Inside a robot's electronics drum, one shelf carries the computer, a network switch and two circuit boards. Positions are from the shelf's centre, x across and y along the drum.

- It lies on two 10 mm square bars at x = ±85, with M3 threads at y = ±100.
- Computer: 146 x 102, 620 g, centred at (0, −62), with M3 fixing ears at x = ±78.
- Switch: 90 x 40, 70 g, centred at (0, 92), with M3 ears at x = ±50.
- Two boards, 76 x 62, centred at (±40, 28). Their holes are 5 mm in from the edges, and they stand 8 mm above the shelf's underside, on press-in standoffs for 4.2 mm holes.
- The end discs are 336 apart, and leads must pass from below to above at both ends.
- At this height the drum leaves 249 mm of width.
- Two are needed a year.

The shelf is a flat plate with holes, laser cut from 2 mm 5052 aluminium and tumbled; the threads follow in a jig.

It is 180 wide, which just covers both bars. At 240 long it holds the row of computer, boards and switch, and leaves 48 mm open at each end for the leads.

Two millimetres is enough. If a 100 mm strip alone carries the computer's 6 N over the 170 mm between the bars, it sags by about 0.13 mm. It also gives four turns of M3 thread, so the computer and the switch need no nuts underneath. The computer's screws at ±78 come down 0.5 mm beside the bars.

Eight 4.2 holes take the boards' standoffs, and four 3.4 holes the screws into the bars.

The model, in build123d:

```python
"""Computer shelf."""

from functools import cache
from build123d import *

CLEAR = {3: 3.4, 4: 4.5, 5: 5.5, 6: 6.6, 8: 9}
RAIL_X = 85
RAIL_HOLES = (-100, 100)
SHELF_W, SHELF_L, SHELF_T = 180, 240, 2
STANDOFF_D = 4.2
CONTROL_BOARD = (76, 62)
AUDIO_BOARD = (76, 62)
CONTROL_AT = (-40, 28)
AUDIO_AT = (40, 28)
BOARD_EDGE = 5
COMPUTER = (146, 102, 30)
SWITCH = (90, 40, 16)
COMPUTER_AT = (0, -62)
SWITCH_AT = (0, 92)
UNIT_EAR = 10
SIDES = (-1, 1)  # the two signs, for x and for y


def corners_of(size, at=(0, 0)):
    return [(at[0] + i * (size[0] / 2 - BOARD_EDGE), at[1] + j * (size[1] / 2 - BOARD_EDGE)) for i in SIDES for j in SIDES]


def ears_of(size, at=(0, 0)):
    return [(at[0] + i * (size[0] + UNIT_EAR) / 2, at[1]) for i in SIDES]


SHELF_SCREWS = [(s * RAIL_X, y) for s in SIDES for y in RAIL_HOLES]
UPPER_STANDOFFS = corners_of(CONTROL_BOARD, CONTROL_AT) + corners_of(AUDIO_BOARD, AUDIO_AT)
UPPER_UNITS = ears_of(COMPUTER, COMPUTER_AT) + ears_of(SWITCH, SWITCH_AT)


def holes(points, d):
    with Locations(*points):
        Circle(d / 2, mode=Mode.SUBTRACT)


def shelf_face(standoffs, units):
    with BuildSketch() as face:
        RectangleRounded(SHELF_W, SHELF_L, 4)
        holes(SHELF_SCREWS, CLEAR[3])
        holes(standoffs, STANDOFF_D)
        holes(units, 3)
    return face.sketch


@cache
def make_computer_shelf():
    with BuildPart() as shelf:
        extrude(shelf_face(UPPER_STANDOFFS, UPPER_UNITS), SHELF_T)
    return shelf.part


result = make_computer_shelf()
```
